A cable box on a moving robot axis has an open end where a cable chain enters. We want that end closed round the chain, with the axis's four lead sockets in it.

x from the chain's centre line, z from the box's underside.

- The box's end spans x = −51 to 41 and z = 0 to 72. Above z = 45 its left side steps in to x = −44, and above z = 60 it stands at x = −45. M3 threads at x = −38 and 35, z = 6 and 66.
- The chain is 60 wide and fills z = 2.5 to 36.5. It must be able to stay in place when this part comes off.
- The box hangs on a sheet at its left side. Two M4 screw heads on that sheet stand in front of the box's end, from 7.5 mm out, at x = −51 to −47, z = 14 to 21 and 31.5 to 38.5.
- Windows for the sockets, in 2 mm panels, width × height: 12.1 × 12.1, 16.3 × 16.3, 12.1 × 16.3 and 7.9 × 12.1.
- One socket carries 200 V, so the part needs an M4 earth stud with bare metal round it.

Plugging takes 30 N. Dry air; 500 a year.

The sockets' catches ask for a 2 mm panel, so the part is a flat plate, laser-cut from DC01.

The chain must be able to stay when the plate comes off. The plate's opening is therefore a slot from below, 62 mm wide and 39 mm high, which leaves 1 mm at each side of the chain and 2.5 mm above it.

The four windows stand in one row at z = 57, above the chain, with 4 mm or more of sheet between them. About 10 mm remain between the row and the slot, which keeps the plate stiff when a plug is pushed in.

The outline follows the box's end, but for the step at its left. An edge that followed the step out to x = −51 would catch on the hanger's screw heads: the plate could move out by only 5.5 mm, but its sockets reach 14 mm into the box, so it would not come off with them in. The left edge therefore runs straight down at x = −45.5, which passes the heads by 1.5 mm and still covers the box's opening, which ends at x = −44. Four 3.4 mm holes match the threads. The earth stud's 4 mm hole lies at x = −36, z = 44, beside the slot's upper corner. The plate is powder coated but left bare round the stud and under the screw heads, which carry the earth on to the box.

The model, in FreeCAD:

```python
"""Box mouth plate, drawn flat: y is the height over the box's underside, and z runs outward from the box's end."""

import math
import FreeCAD as App
import Part
from FreeCAD import Vector

CLEAR = {3: 3.4, 4: 4.5, 5: 5.5, 6: 6.6}  # ISO 273, medium


def oblong(x0, x1, y0, y1, radius=0):
    return [(x0, y0, radius), (x1, y0, radius), (x1, y1, radius), (x0, y1, radius)]


SHEET_T = 2
BRAKE_PLUG, POWER_PLUG, SENSOR_PLUG, ENCODER_PLUG = 2, 4, 6, 9
CONTACTS, CONTACT_PITCH = {BRAKE_PLUG: (1, 2), POWER_PLUG: (2, 2), SENSOR_PLUG: (2, 3), ENCODER_PLUG: (3, 3)}, 4.2


def socket_halves(ways, grow=0):
    return [count * CONTACT_PITCH / 2 + 1.7 + grow for count in CONTACTS[ways]]


def cut_out(ways, x, y):
    """The window for a socket whose latch lies toward y."""
    a, b = socket_halves(ways, 0.15)
    return oblong(x - a, x + a, y - b, y + b)


BOX_H = 72
BOX_FRONT = -51
BOX_BACK = 41
BOX_STEP = 45
BOX_PORTS = [(x, z) for x in (-38, 35) for z in (6, 66)]
BOX_OUTLINE = [(BOX_FRONT, 0, 4), (BOX_BACK, 0, 4), (BOX_BACK, BOX_H, 4), (-45.5, BOX_H, 4), (-45.5, BOX_STEP + 1), (BOX_FRONT, BOX_STEP + 1, 3)]
MOUTH_LEFT = -45.5  # straight down, past the screw heads on the hanger, which reach x = -47
BOX_MOUTH = [(MOUTH_LEFT, 0, 4), (-31, 0), (-31, 39, 3), (31, 39, 3), (31, 0), *BOX_OUTLINE[1:3], (MOUTH_LEFT, BOX_H, 4)]
BOX_SOCKETS, BOX_SOCKET_Z = {POWER_PLUG: -26, ENCODER_PLUG: -7, SENSOR_PLUG: 12, BRAKE_PLUG: 26}, 57  # in the mouth plate
BOX_EARTH = (-36, 44)  # the earth stud in the mouth plate
MOUTH_WINDOWS = [cut_out(ways, x, BOX_SOCKET_Z) for ways, x in BOX_SOCKETS.items()]
MOUTH_STUD = (4, [BOX_EARTH])


def corners(points):
    """Each corner of an outline as one point, or as the start, middle and end of its rounding."""
    for before, point, after in zip([points[-1], *points], points, [*points[1:], points[0]]):
        at, radius = Vector(point[0], point[1], 0), point[2] if len(point) > 2 else 0
        if not radius:
            yield [at]
            continue
        come, go = ((Vector(p[0], p[1], 0) - at).normalize() for p in (before, after))
        half = math.acos(come.dot(go)) / 2
        back = radius / math.tan(half)
        yield [at + come * back, at + (come + go).normalize() * (radius / math.sin(half) - radius), at + go * back]


def outline(points):
    bends = list(corners(points))
    edges = []
    for this, following in zip(bends, [*bends[1:], bends[0]]):
        if len(this) == 3:
            edges.append(Part.Arc(*this).toShape())
        if (following[0] - this[-1]).Length > 1e-6:
            edges.append(Part.LineSegment(this[-1], following[0]).toShape())
    return Part.Face(Part.Wire(edges))


def slab(points, thickness, holes=()):
    """Extrudes a plan along z. holes: (diameter, places)."""
    body = outline(points).extrude(Vector(0, 0, thickness))
    for d, places in holes:
        for x, y in places:
            body = body.cut(Part.makeCylinder(d / 2, thickness + 2, Vector(x, y, -1)))
    return body


points = BOX_MOUTH
thickness = SHEET_T
holes = [(CLEAR[3], BOX_PORTS), MOUTH_STUD]
windows = MOUTH_WINDOWS

sheet = slab(points, thickness, holes)
for window in windows:
    sheet = sheet.cut(slab(window, thickness))

result = sheet
Part.show(result)
```
